- Front side of the swinging half of a split tube furnace. It joins the door's two end plates and carries handle and latch keepers.
- Datum: parting plane x = 0, mid-height z = 0.
- Fibre faces meet at x = 0 and must touch before any steel does.
- End plates: 2 mm thick, corners of 2 mm radius, fitting inside the wall from x = 3 to 203, outer faces at z = ±360. A back cover meets the wall at x = 205; the back must stay open for service.
- Keepers: M3 screws at x = 29, z = ±203 and ±213.
- Handle: M5 screws from inside at x = 52, z = ±95; hand pull about 20 N.
- An interlock's 8 mm plunger presses on the parting side, 15 mm behind the front face, at z = -70.
- Three welded brackets inside carry part of the lining's weight.
- Indoors, at most 70 °C outside; 60 a year.

One 2 mm sheet of DC01, laser-cut and folded into a channel 204 mm wide, 720 mm high and 28 mm deep, gives the door a smooth front and two stiff edges without added frames. It is powder-coated after welding.

- **Parting flange:** it stands at x = 1, so the fibre closes first. Its 28 mm width gives the switch plunger a flat landing 15 mm behind the front.
- **Back flange:** it stiffens the rear edge but leaves the door's back open for service.
- **Bends:** the 2 mm inside radius matches the end plates' corners, so these fit close for welding.
- **Keeper holes:** M3 is tapped directly in the sheet; 2 mm at 0.5 mm pitch gives four turns.
- **Handle holes:** 6 mm for M5 leaves 0.5 mm each way to line up with the handle's threads.

The model, in OpenSCAD:

```openscad
// Door front wall.

$fn = 96;

DEPTH = 480;
HALF = DEPTH / 2;
SHELL_W = 205;
CHAMBER_H = 720;
SHEET = 2;
BEND_R = 2;
CLEAR_5 = 5.5;
BOTH = [-1, 1];
END = CHAMBER_H / 2;
// the shell stands back from the fibre's face; width of its flanges
SEAM = 1;
RIM = 28;
HANDLE_X = 52;
HANDLE_L = 218;
STANDOFF = [12, 28, 30];
HANDLE_Z = (HANDLE_L - STANDOFF[1]) / 2;
LATCH_Z = 208;
KEEPER_SCREWS = [[29, -5], [29, 5]];
eps = 0.01;

// The area inside the bends, up to the centres of their arcs.
module bend_core() {
    inset = BEND_R + SHEET;
    translate([SEAM + inset, -HALF + inset])
        square([SHELL_W - SEAM - 2 * inset, RIM]);
}

// The shell's front wall, flanged at the parting face and at the back.
module wall() {
    translate([0, 0, -END])
        linear_extrude(height = 2 * END)
            difference() {
                offset(r = BEND_R + SHEET) bend_core();
                offset(r = BEND_R) bend_core();
                // ends of the flanges
                translate([0, -HALF + RIM])
                    square([SHELL_W + SEAM, RIM]);
            }
}

module wall_holes(places, d) {
    for (p = places)
        translate([p[0], -HALF - eps, p[1]])
            rotate([-90, 0, 0])
                cylinder(d = d, h = SHEET + 2 * eps);
}

difference() {
    wall();
    wall_holes([for (s = BOTH, k = KEEPER_SCREWS) [k[0], s * LATCH_Z + k[1]]], 3);
    wall_holes([for (s = BOTH) [HANDLE_X, s * HANDLE_Z]], CLEAR_5 + 0.5);
}
```
